A toothed belt's return pulley turns on two 688 bearings (bore 8, 5 wide), centred 7.5 mm above and below the middle of a 42 mm high block. The axle stands upright in slots of the block, 14 long and 8.1 wide, and must be drawn along them to tension the belt and then hold its place. For this the block's end wall has holes for M4 screws, 16.5 mm above and below the middle. The belt pulls with about 290 N in all. Dust is present, and 100 machines are built a year.

The axle must slide, carry the bearings and be the nut for its own tension screws.

I turn it from stainless 303, which cuts freely and needs no coating that would upset the sliding fit. The shank is 7.98 mm, free in both the 8 mm bearings and the 8.1 mm slots, and 42 long, so it ends flush with the block. A head of 18 x 1.5 is wider than the slot and keeps the axle from dropping through. The other end has a 0.5 mm chamfer to find the bearings.

Two M4 threads cross the shank 16.5 mm from the middle. Screws from the end wall pull there, close outside the bearings. Each bearing gives 145 N at 9 mm from its screw: 1,305 N mm on a section of 50 mm³ is 26 MPa. The slots leave about 3 mm of movement either way.

CAD program (build123d, mm):

```python
"""Idler axle."""

from build123d import *

UP = (0, 0, 1)
DOWN = (0, 0, -1)
RIGHT = (1, 0, 0)
REAR = (0, 1, 0)
SIDES = (-1, 1)
CUT = Mode.SUBTRACT
LEAD_IN = 0.5
END_BLOCK = (50, 44, 42)
SHAFT_D, SHAFT_PLAY = 8, 0.02
AXLE_HEAD = (18, 1.5)
AXLE_CENTRE = 5
TENSION_Z = 16.5


def at(x, y, z, up=UP, along=None):
    """A place whose z points along up and whose x points along `along`."""
    return Plane((x, y, z), x_dir=along or (REAR if up[0] else RIGHT), z_dir=up).location


def boss(d, length, starts=((0, 0, 0),), way=UP, mode=Mode.ADD):
    with Locations(*[at(*p, way) for p in starts]):
        Cylinder(d / 2, length, align=(Align.CENTER, Align.CENTER, Align.MIN), mode=mode)


def drill(d, depth, starts=((0, 0, 0),), way=UP):
    boss(d, depth, starts, way, CUT)


def sink(d, starts, way):
    """A 90 degree countersink or lead-in between two diameters, the larger at the face."""
    with Locations(*[at(*p, way) for p in starts]):
        Cone(d[0] / 2, d[1] / 2, (d[0] - d[1]) / 2, align=(Align.CENTER, Align.CENTER, Align.MIN), mode=CUT)


half = END_BLOCK[2] / 2
with BuildPart() as axle:
    boss(SHAFT_D - SHAFT_PLAY, 2 * half, [(0, 0, -half)])
    chamfer(axle.edges().sort_by(Axis.Z)[0], LEAD_IN)
    boss(*AXLE_HEAD, [(0, 0, half)])
    sink((AXLE_CENTRE, 0), [(0, 0, half + AXLE_HEAD[1])], DOWN)
    drill(4, SHAFT_D, [(-SHAFT_D / 2, 0, s * TENSION_Z) for s in SIDES], RIGHT)

result = axle.part
```
